- Four of these hold the deck and the plastic housing of a small battery vehicle above its base. We need 600 a year.
- Base: 6 mm steel plate, with a 3.4 mm hole on the pillar's axis, countersunk from below. Its top is the datum.
- Deck: its underside lies at 95.5 mm. It is 4 mm thick and has a 3.4 mm hole on the same axis, countersunk from above.
- Housing: hangs by a lug 2 mm thick, between 93.5 and 95.5 mm, with a 6.5 mm hole on the axis. The deck's screws must not squeeze this plastic.
- Room: 5 mm radius round the axis, between circuit board, sheet brackets and battery.
- Load: people lift the vehicle by its housing. With a plate it weighs 2.65 kg, or 26 N, which may hang on two pillars, 13 N each.
- Surroundings: dew inside the housing.

Base and deck must be tied together at a fixed distance, with the housing's lug caught between them but not clamped. A stepped round post does this, turned from 6061 bar.

The body is 9 mm thick and 93.2 mm long. Above it a 6 mm tip rises 2.3 mm and passes through the lug's 6.5 mm hole. The deck therefore seats on metal at 95.5 mm, and its screw doesn't load the plastic. The tip leaves the lug 0.3 mm of play, because with a tip of only 2 mm, as much as the lug is thick, a lug that comes out 0.1 mm too thick would be squeezed before the deck reaches the metal. At rest the housing sits 0.3 mm low, with its lug on the shoulder at 93.2 mm; when people lift it, the lug comes up against the deck, to its place between 93.5 and 95.5 mm. The shoulder bears on a ring 1.25 mm wide round the lug's hole. At 9 mm the body keeps 0.5 mm inside the free radius.

Each end has an M3 thread in a hole 10 mm deep, for screws through base and deck. In the tip this leaves a wall of 1.5 mm. That is the weakest section, 21 mm², and 13 N stress it by only 0.6 MPa, so aluminium is ample.

CAD program (FreeCAD, mm):

```python
"""Pillar."""

import FreeCAD as App
import Part
from FreeCAD import Vector

SHELL_TOP = 109
RIM_T = 2
LUG_PLAY = 0.3  # the tip stands this much above the lug, so the deck can't clamp it
SPIGOT = 1.5
DECK_UNDER = SHELL_TOP - SPIGOT
M3 = 3
HOLE_DEPTH = 10
WHEEL_R = 20
AXLE_SEAT = 8
BASE_TOP = WHEEL_R - AXLE_SEAT
PILLAR_D = 9
PILLAR_TIP_D = 6
PILLAR_L = DECK_UNDER - BASE_TOP

pillar = Part.makeCylinder(PILLAR_D / 2, PILLAR_L - RIM_T - LUG_PLAY)
pillar = pillar.fuse(Part.makeCylinder(PILLAR_TIP_D / 2, PILLAR_L)).removeSplitter()
for z in (0, PILLAR_L - HOLE_DEPTH):
    pillar = pillar.cut(Part.makeCylinder(M3 / 2, HOLE_DEPTH, Vector(0, 0, z)))

result = pillar
Part.show(result)
```
